Round the mouth of a centrifuge's cold chamber, one part must bridge the gap between steel bowl and casing, and also seal against the lid, so that damp air and spills reach neither chamber nor insulation. With the casing's deck as zero, the deck's hole has 243.5 mm radius, the bowl's 1 mm wall has 241 mm inside radius and ends at +4 mm, and the shut lid's flat underside comes down to +18 mm, with a raised ring inside it that enters the mouth and is 221 mm in radius at its root. The lock can draw the lid down its last 2 mm, but pressing it shut by hand should take only about 60 N; staff wipe the chamber with 70% ethanol, and yearly output is 1,200.

Two seals are asked for, a fixed one below and a soft one above, and a single EPDM ring gives both. EPDM stands ethanol and cold.

Below, a skirt reaches 20 mm down inside the bowl. It is 0.7 to 0.9 mm larger in radius than the bowl, so at its drawn size it presses lightly on the wall. That alone is no sure seal: a moulded ring this large can come out 0.5% small, which is 1.2 mm in radius and more than the whole oversize. The skirt is therefore bedded in sealant on the bowl's wall, all the way round. A groove passes over the bowl's edge with 1 mm to spare, and a foot 6.5 mm wide lies on the deck, where it is bonded. Spills on either side thus meet closed rubber instead of the gap.

Above, a lip rises inward at 45 degrees to +20 mm, so the lid bends it by 2 mm. It is only 1.1 to 1.4 mm thick, because the lid should bend it and not compress it; the closing force is to be tested. The solid body ends at +15.5 mm, 2.5 mm under the lid. The lip's edge has 226 mm radius, so it meets the lid outside the raised ring.

The ring is compression moulded, with the mould parted away from the sealing edge.

CAD program (build123d, mm):

```python
"""Rim seal. Its skirt presses inside the bowl; the lid bends its thin lip.

Heights count from the bench the centrifuge stands on; the casing's deck is at 367.
"""

from build123d import *

DECK = 367
MOUTH_R, SEAL_R, SEAL_TOP, LIP_TOP = 226, 250, 382.5, 387
BOWL_R = 241
BOWL_T = 1
BOWL_TOP = 371


def outline(*corners):
    """A closed outline; a corner's third number is its radius."""
    with BuildSketch() as shape:
        area = sum(a[0] * b[1] - a[1] * b[0] for a, b in zip(corners, corners[1:] + corners[:1]))
        Polygon(*[c[:2] for c in (corners if area > 0 else corners[::-1])], align=None)
        for x, y, radius in (c for c in corners if len(c) == 3):
            fillet(shape.vertices().sort_by_distance((x, y, 0))[0], radius)
    return shape.sketch


def turned(*corners):
    """A solid of revolution about z from its half section (r, z)."""
    with BuildPart() as body:
        with BuildSketch(Plane.XZ):
            add(outline(*corners))
        revolve(axis=Axis.Z)
    return body.part


groove, roof = BOWL_R + BOWL_T + 1.5, BOWL_TOP + 1

result = turned((MOUTH_R + 6, 351), (MOUTH_R + 4.5, SEAL_TOP - 2, 2), (MOUTH_R - 0.7, LIP_TOP - 0.8), (MOUTH_R, LIP_TOP), (MOUTH_R + 4.5, SEAL_TOP, 2),
              (MOUTH_R + 11, SEAL_TOP, 5), (groove + 2.5, 375, 6), (SEAL_R - 0.5, DECK + 3, 2), (SEAL_R, DECK), (groove, DECK), (groove - 0.2, roof),
              (BOWL_R + 0.9, roof), (BOWL_R + 0.7, 354), (BOWL_R - 1, 351))
```
